- Hinge pin for one aileron of a drone; the aileron is in two halves with a wing rib between them.
- Datum: outboard face of the wing panel; distances run inboard along the hinge line.
- Three ribs, each 3 mm thick and bored 4.3 mm, are centred at 1.5, 372 and 742 mm. The aileron halves fill the space between them, with gaps of 1.5 to 2 mm; their 8 mm end walls are bored 4.3 mm.
- Blind stops catch the pin at both ends. Their floors are 6.5 mm outboard of the datum and 750 mm inboard of it.
- The aileron swings ±20°. A stalled servo puts about 94 N on it, midway between two ribs.
- The pin must draw out lengthwise once the wing tip is off, to change the aileron.
- Outdoors, with dew and dust, and no regular greasing.
- 60 a year.

A 4 mm pin could not carry 94 N across a 370 mm span by itself. It doesn't have to: the aileron's end walls hold it right beside the ribs and the aileron takes the bending, so the pin is loaded only across the short gaps, in shear and in bending over a few millimetres.

That allows a tube, 4 mm outside with a 0.5 mm wall. Its area is 5.5 mm², and half of 94 N gives 8.5 MPa of mean shear. Bending counts for more: from the middle of a rib to the middle of the end wall beside it is 7 mm, so 47 N gives at most 330 N mm, or 77 MPa with a section modulus of 4.3 mm³. The steel yields at about 200 MPa. It weighs about 33 g, where a solid rod would weigh 75 g.

Stainless steel 304 resists dew without grease and is sold as drawn tube, so the only work is sawing to length and deburring both ends, which must slide through the bores. The 4.3 mm bores leave 0.3 mm of play for turning and for drawing it out.

The length is 755.5 mm. This reaches 6 mm into each stop and leaves 0.5 mm free at each end. With no head or thread, nothing catches on the way out.

The model, in build123d:

```python
"""Aileron hinge rod. It lies between two stops, and is drawn out to change the surface.

z = 0 is its inboard end, 749.5 mm inboard of the wing panel's outboard face; z runs outboard.
The x values below count outboard from the aircraft's middle, and TIP_X is that face.
"""

from build123d import *

RIB_T = 3
WING_JOINT = 700
TIP_X = 1807
AILERON_X = (1068, 1432, 1438, 1802)
HINGE_D = 4
HINGE_WALL = 0.5
END_GAP = 1.5
ROD_END = 6
OUTER_RIB_X = (WING_JOINT + RIB_T / 2, AILERON_X[0] - END_GAP - RIB_T / 2, sum(AILERON_X[1:3]) / 2, TIP_X - RIB_T / 2)
CUT = Mode.SUBTRACT
ROD_STOP_X = OUTER_RIB_X[1] - RIB_T / 2
AILERON_ROD = (ROD_STOP_X - ROD_END, TIP_X + ROD_END)
xs = AILERON_ROD
d = HINGE_D
wall = HINGE_WALL
length = xs[1] - xs[0]

with BuildPart() as tube:
    with BuildSketch():
        Circle(d / 2)
        Circle(d / 2 - wall, mode=CUT)
    extrude(amount=length)

result = tube.part
```
